- Two of these finish the top of a kitchen hutch, one on each end, so 120 are needed a year.
- Datum: the top front corner of the end. The end is a flat wooden frame, 420 mm from front to back. Its top rail is 70 mm high, and a panel is recessed 20 mm below that.
- A front length of the same section meets this piece at the corner; no end grain may show there.
- The rear end faces the wall and must not pass the hutch's back.
- The top stays level with the hutch's top.
- People will grab it when they carry the hutch: allow 370 N upwards at its outer edge.
- Indoor kitchen air; red gloss to match the rest.

One piece should serve both ends. The section is therefore the same above and below its middle: 25 × 50 mm planed pine with all four long edges rounded to 3 mm. Turned over, a left-hand length becomes a right-hand one, and the shop cuts a single part.

The front end is mitred at 45 degrees to meet the front length. That makes the piece 420 mm long against the hutch and 445 mm outside. The rear end is cut square, flush with the back.

At 50 mm high it stays on the 70 mm rail, clear of the recess, so its whole flat can be glued. That flat is 420 × 44 mm. A lift of 370 N at the outer edge, 25 mm out, gives 370 × 25 / (420 × 44² / 6) = 0.07 MPa of peel, which is little for wood glue.

The part in CadQuery (millimetres):

```python
"""Crown side, drawn for the left end: the origin is 25 mm below the end's top front corner, y runs to the back and z up."""

import cadquery as cq

D = 420
BAND_T = 25
CROWN_H = 50
EASE = 3
height = CROWN_H

result = (
    cq.Workplane("XY", origin=(0, 0, -height / 2))
    .polyline([(0, 0), (0, D), (-BAND_T, D), (-BAND_T, -BAND_T)])
    .close()
    .extrude(height)
    .edges("|Y")
    .fillet(EASE)
)
```
